Inside a robot's wrist, two mitre gears meet at right angles. Each sits on a shaft that needs a bearing housing, fitted and removed as a unit. Distances run outwards along the shaft from the point where the gear axes cross. The gear's back is at 45. The wrist casting has a 62 mm bore, at least 28 long, that ends in a face at 100 with four M6 threads on a 77 mm circle. The shaft runs in two sealed ball bearings, 20 x 42 x 12, with a 37.00 mm spacer between the inner rings; a nut at 122 clamps them. A lip seal, 28 x 47 x 7, keeps the gears' oil in. On one of the two, a guard tube of 50 mm bore slips over the outer end. Speed 3,025 rpm, torque 14 N m at peak. 2,000 a year, two per robot.

Both gears need true shafts, so all seats are bored in one piece of C45 and kept concentric. The body is 61.96 mm and slides into the 62 bore. A 92 mm flange, 10 thick, stops at the casting's face and takes the four screws. Sealant goes between the two faces, as oil can creep out round the sliding body, where the lip seal doesn't stop it.

The nose reaches in to 52, which leaves 7 mm to the gear. The seal sits there, ahead of both bearings. The bearings stand as far apart as the length allows, with a land between their outer rings.

That land is 36.95 mm, 0.05 shorter than the spacer. When the nut clamps the inner rings, the balls therefore don't get squeezed. The front outer ring is held in a 41.99 seat, and the rear one slides in 42.02, so heat can lengthen the shaft freely.

Behind the flange a 49.7 mm neck, 12 long, houses the rear bearing and centres the guard tube. The steel is blackened.

The model, in build123d:

```python
"""Bevel cartridge."""

import math
from collections import namedtuple
from build123d import *

X = Vector(1, 0, 0)
Y = Vector(0, 1, 0)
Z = Vector(0, 0, 1)
LIFT = 6
LEAD = 0.4
PLAY = 0.04
SNUG = 0.01
SLIDE = 0.02
RAMP_ANGLE = 30  # lead-in for the lip of a shaft seal, DIN 3760
TAPER = 1.5  # length of the lead-in to a seat that is only a little larger than its shaft
PITCH = {3: 0.5, 4: 0.7, 5: 0.8, 6: 1, 8: 1.25, 10: 1.5, 12: 1.75, 16: 2, 20: 2.5, 24: 3, 30: 3.5}
CLEAR = {3: 3.4, 4: 4.5, 5: 5.5, 6: 6.6, 8: 9, 10: 11, 12: 13.5, 16: 17.5, 20: 22, 30: 35}
Bearing = namedtuple("Bearing", "bore od width split")
BEVEL_BEARING = Bearing(20, 42, 12, 27)
Seal = namedtuple("Seal", "shaft od width")
BEVEL_SEAL = Seal(28, 47, 7)
CARTRIDGE_D, CARTRIDGE_NOSE, CARTRIDGE_SEAT, CARTRIDGE_END, CARTRIDGE_CIRCLE = 62, 52, 100, 122, 77  # from the mitre gears' apex
END_PLAY = 0.05
GUARD_D = 54
GUARD_WALL = 2


def polar(r, angle, x=0, y=0):
    return x + r * math.cos(math.radians(angle)), y + r * math.sin(math.radians(angle))


def ring(d, count, start=0, x=0, y=0):
    """Points on a bolt circle."""
    return [polar(d / 2, start + 360 * k / count, x, y) for k in range(count)]


def on(origin, normal, x=None):
    """A work plane that looks out of the metal."""
    return Plane(origin, x_dir=x or (Y if abs(normal.X) > 0.9 else X), z_dir=normal)


def belt(circles, inset=0):
    """The outline drawn taut round circles (x, y, r), listed anticlockwise; one with a negative r presses on it from outside."""
    circles, ways, edges = [(x, y, r - inset) for x, y, r in circles], [], []
    for (x0, y0, r0), (x1, y1, r1) in zip(circles, circles[1:] + circles[:1]):
        ways.append(math.degrees(math.atan2(y1 - y0, x1 - x0) - math.acos((r0 - r1) / math.hypot(x1 - x0, y1 - y0))))
    for k, (x, y, r) in enumerate(circles):
        start, sweep, (x1, y1, r1) = ways[k - 1], (ways[k] - ways[k - 1]) % 360 - 360 * (r < 0), circles[(k + 1) % len(circles)]
        edges.append(Edge.make_three_point_arc(*(polar(r, start + sweep * f, x, y) for f in (0, 0.5, 1))))
        edges.append(Edge.make_line(polar(r, ways[k], x, y), polar(r1, ways[k], x1, y1)))
    return Face(Wire(edges))


def spun(points, plane=Plane.XY):
    """A body turned about the plane's z from points (r, z)."""
    return plane * Solid.revolve(Face(Wire.make_polygon([(r, 0, z) for r, z in points])), 360, Axis.Z)


def block(x0, x1, y0, y1, z0, z1):
    return Solid.make_box(x1 - x0, y1 - y0, z1 - z0, Plane((x0, y0, z0)))


Turned = namedtuple("Turned", "outer inner start track flare", defaults=((), 0, None, None))


def ramp_length(depth):
    return depth / math.tan(math.radians(RAMP_ANGLE))


def contour(steps, start=0, inside=False, track=None, flare=None):
    """Points (r, z) along steps of (diameter, length), with a lead-in chamfer on every proud edge, and a taper where a shaft grows only a little."""
    points, z, way = [], start, -1 if inside else 1
    for k, (d, length) in enumerate(steps):
        if d == flare:
            points.append((d / 2, z + length * bool(k)))
            z += length
            continue
        drops = [way * (d - steps[j][0]) / 2 * (steps[j][0] != flare) if 0 <= j < len(steps) else 9 for j in (k - 1, k + 1)]
        first, last = (d and drop > 1.5 * LEAD for drop in drops)
        deep = long = LEAD
        if track and 0 <= d - track[0] <= 1:
            deep = track[1] + (d - track[0]) / 2
            long = ramp_length(deep)
        points += [(d / 2 - way * deep, z), (d / 2, z + long)] if first else [(d / 2, z + TAPER * (0 < drops[0] and not inside))]
        z += length
        points += [(d / 2, z - long), (d / 2 - way * deep, z)] if last else [(d / 2, z)]
    return points


def half_section(piece):
    """The sketch that is revolved about z."""
    outer = contour(piece.outer, piece.start, track=piece.track)
    face = Face(Wire.make_polygon([(r, 0, z) for r, z in [(0, outer[0][1]), *outer, (0, outer[-1][1])]]))
    if piece.inner:
        inner = contour(piece.inner, piece.start, inside=True, flare=piece.flare)
        face -= Face(Wire.make_polygon([(r or -1, 0, z) for r, z in [(-2, inner[0][1]), *inner, (-2, inner[-1][1])]]))
    return face


Flat = namedtuple("Flat", "name plane w h lift", defaults=(LIFT,))
Flank = namedtuple("Flank", "name plane x w depth")
Rim = namedtuple("Rim", "name plane circles width")
Seat = namedtuple("Seat", "name plane d inner lift at", defaults=(0, LIFT, ((0, 0),)))
Bore = namedtuple("Bore", "name plane d depth cored fit", defaults=(0, True))
Spigot = namedtuple("Spigot", "name plane d depth outer ramp", defaults=(0,))
Drilled = namedtuple("Drilled", "name plane at d depth head sunk reamed", defaults=(0, 0, False))
Tapped = namedtuple("Tapped", "name plane at d depth through", defaults=(False,))
Keyseat = namedtuple("Keyseat", "name plane length width depth")
ArcSlot = namedtuple("ArcSlot", "name plane r start end width depth")


def drill_depth(f):
    """Full-diameter depth of the drill under a tap or reamer."""
    if isinstance(f, Tapped):
        return f.depth + (1 if f.through else 3 * PITCH[f.d])
    return f.depth + 2 * f.reamed


def drill_point(r, deep):
    chisel = min(0.1 * r, 0.2)
    return [(r, -deep), *((x, -deep - 0.36 * (r - chisel)) for x in (chisel, 0))]


def slot_outline(f):
    half, middle = f.width / 2, (f.start + f.end) / 2
    sides = [[polar(f.r + s * half, a) for a in (f.start, middle, f.end)] for s in (-1, 1)]
    ends = [[polar(half, a + way * turn, *polar(f.r, a)) for turn in (0, 90, 180)] for a, way in ((f.start, -1), (f.end, 1))]
    return Wire([Edge.make_three_point_arc(*arc) for arc in (sides[0], ends[1], sides[1], ends[0])])


def waste(f):
    """The metal that a feature takes away."""
    if isinstance(f, Flat):
        return [f.plane * block(-f.w / 2, f.w / 2, -f.h / 2, f.h / 2, 0, f.lift)]
    if isinstance(f, Flank):
        return [f.plane * block(f.x, f.x + 20, -f.w / 2, f.w / 2, -f.depth, LIFT)]
    if isinstance(f, Rim):
        return [f.plane * Solid.extrude(belt(f.circles, -2), Z * LIFT)]
    if isinstance(f, Seat):
        return [spun([(f.inner / 2, 0), (f.d / 2, 0), (f.d / 2, f.lift), (f.inner / 2, f.lift)], f.plane.location * Pos(*p)) for p in f.at]
    if isinstance(f, Keyseat):
        reach = (f.length - f.width) / 2
        return [f.plane * (Pos(0, 0, 1) * Solid.extrude(belt([(-reach, 0, f.width / 2), (reach, 0, f.width / 2)]), Z * -(f.depth + 1)))]
    if isinstance(f, ArcSlot):
        return [f.plane * Solid.extrude(Face(slot_outline(f)), Z * -f.depth)]
    r = f.d / 2
    if isinstance(f, Bore):
        return [spun([(0, 0.2), (r + (LEAD + 0.2) * f.fit, 0.2), (r, -LEAD), (r, -f.depth), (0, -f.depth)], f.plane)]
    if isinstance(f, Spigot):
        lead = [(r - f.ramp - 0.1, ramp_length(0.1)), (r, -ramp_length(f.ramp))] if f.ramp else [(r - LEAD - 0.2, 0.2), (r, -LEAD)]
        return [spun([*lead, (r, -f.depth), (f.outer / 2, -f.depth), (f.outer / 2, lead[0][1])], f.plane)]
    deep = drill_depth(f)
    if isinstance(f, Tapped):
        core = r - PITCH[f.d] / 2
        points = [(r, 1), (r, -deep), (0, -deep)] if f.through else [(r, 1), (r, -f.depth), (core, -f.depth), *drill_point(core, deep)]
    else:
        points = ([(f.head / 2, 1), (f.head / 2, -f.sunk), (r, -f.sunk)] if f.head else [(r, 1)]) + drill_point(r, deep)
    return [spun([(0, 1), *points], f.plane.location * Pos(*p)) for p in f.at]


def machine(features):
    """Cuts the features from the piece that is being built."""
    if features:
        add([cut for f in features for cut in waste(f)], mode=Mode.SUBTRACT)


def hexagon(flats, start, end, mode=Mode.ADD):
    extrude(Face(Wire.make_polygon([(*p, start) for p in ring(flats / math.cos(math.pi / 6), 6)])), end - start, dir=Z, mode=mode)


def turned(piece, *features, socket=None):
    with BuildPart() as part:
        revolve(half_section(piece), Axis.Z)
        machine(features)
        if socket:
            hexagon(*socket, Mode.SUBTRACT)
    return part.part


BEVEL_FRONT = CARTRIDGE_NOSE + BEVEL_SEAL.width + 2
BEVEL_SPAN = CARTRIDGE_END - BEVEL_FRONT - 2 * BEVEL_BEARING.width
CARTRIDGE = Turned([(CARTRIDGE_D - PLAY, CARTRIDGE_SEAT - CARTRIDGE_NOSE), (92, 10), (GUARD_D - 2 * GUARD_WALL - 0.3, 12)],
                   [BEVEL_SEAL[1:], (BEVEL_BEARING.od - SNUG, BEVEL_BEARING.width + 2), (36, BEVEL_SPAN - END_PLAY), (BEVEL_BEARING.od + SLIDE, BEVEL_BEARING.width + END_PLAY)], CARTRIDGE_NOSE)
CARTRIDGE_HOLES = ring(CARTRIDGE_CIRCLE, 4, 45)
CARTRIDGE_CUTS = [Drilled("screws", on((0, 0, CARTRIDGE_SEAT + 10), Z), CARTRIDGE_HOLES, CLEAR[6], 11)]

result = turned(CARTRIDGE, *CARTRIDGE_CUTS)
```
